Inside a glove box, a framed door shuts off the transfer chamber and, as it swings 90°, pulls out a tray through a link. This is the door's lower edge. Datum: door underside, main-room face, mid-width.
- Ends: 20 mm corner cubes, 220 mm apart, with 17 mm square legs 18 mm long.
- Pane above: rubber channel 6.6 mm thick, 10 mm deep, starting 20 mm up, centred 4.5 mm from the main-room face; squeeze 0.3 mm a side.
- Link bracket: its 30 x 10 mm foot stands 20 mm up, centred 40 mm toward the free edge and 14.5 mm from the main-room face. Two 2.9 mm screws, 18 mm apart; the link's pin is 23 mm nearer the chamber.
- Sponge strip glued to the chamber-side face, 2.5 to 8.5 mm up.
- Hinge axis 133 mm from the middle. A flexible lead earths the door from below.

If the tray jams, 60 N at the handle puts up to 60 x 249 / 68 = 220 N in the link, 210 N of it along the rail. 300 a year.

Besides closing the door's frame, this rail has to drag a tray. It is extruded 6063-T6, 220 mm long: a 20 mm square tube, 1.5 mm thick, that fits over the corner legs.

The pane's groove, 6 mm wide and 10 mm deep, lies against the main-room face. Its lips end 9 mm from that face, which leaves 11 mm of flat top for the bracket's 10 mm foot. The chamber-side face stays plain for the sponge strip.

Two 2.3 mm pilot holes, 18 mm apart, take the bracket's screws. The pair resists the twist of a jammed link, 210 x 23 / 18 = 268 N at each screw, on top of the direct pull.

A third pilot hole underneath takes the earth lead. It lies 85 mm toward the hinge, where the lead's end travels about 80 mm as the door opens; at mid-width it would travel about 210 mm. The tapping screw cuts through the anodising.

The part in CadQuery (millimetres):

```python
"""Inner bottom rail. Its origin is the datum; x runs toward the hinge, y upward and z toward the chamber."""

import cadquery as cq

TUBE, WALL, LIP, GROOVE, EDGE_R = 20, 1.5, 10, 6, 1.5
CHAMBER_D = 260
CATCH_IN = 14.5
BRACKET_PITCH = 18
CRANK_Y = -40
BOND_INNER = 85  # screw of the bonding lead, from the middle of its bar
PILOT_29 = 2.3


def pair(pitch, middle=0):
    return [middle - pitch / 2, middle + pitch / 2]


def clear(span):
    """The length of the bar between two square corners."""
    return span - 2 * TUBE


length = clear(CHAMBER_D)

piece = (
    cq.Workplane("YZ")
    .rect(TUBE, TUBE, centered=False)
    .extrude(length / 2, both=True)
    .edges(cq.selectors.NearestToPointSelector((0, 0, 0)))
    .fillet(EDGE_R)
)
bore = (
    cq.Workplane("YZ")
    .center(TUBE / 2, TUBE / 2)
    .rect(TUBE - 2 * WALL, TUBE - 2 * WALL)
    .extrude(length / 2, both=True)
)
piece = piece.cut(bore)

# a groove between two square corners
end = length / 2 - LIP
lip = (
    cq.Workplane("XY")
    .polyline([(-length / 2, TUBE), (length / 2, TUBE), (end, TUBE + LIP), (-end, TUBE + LIP)])
    .close()
    .extrude(WALL)
)
piece = piece.union(lip).union(lip.translate((0, 0, WALL + GROOVE)))

# Holes through one wall
bracket_holes = (
    cq.Workplane("XZ", origin=(0, TUBE, 0))
    .pushPoints([(x, CATCH_IN) for x in pair(BRACKET_PITCH, CRANK_Y)])
    .circle(PILOT_29 / 2)
    .extrude(WALL)
)
bond_hole = (
    cq.Workplane("XZ")
    .center(BOND_INNER, TUBE / 2)
    .circle(PILOT_29 / 2)
    .extrude(-WALL)
)

result = piece.cut(bracket_holes).cut(bond_hole)
```
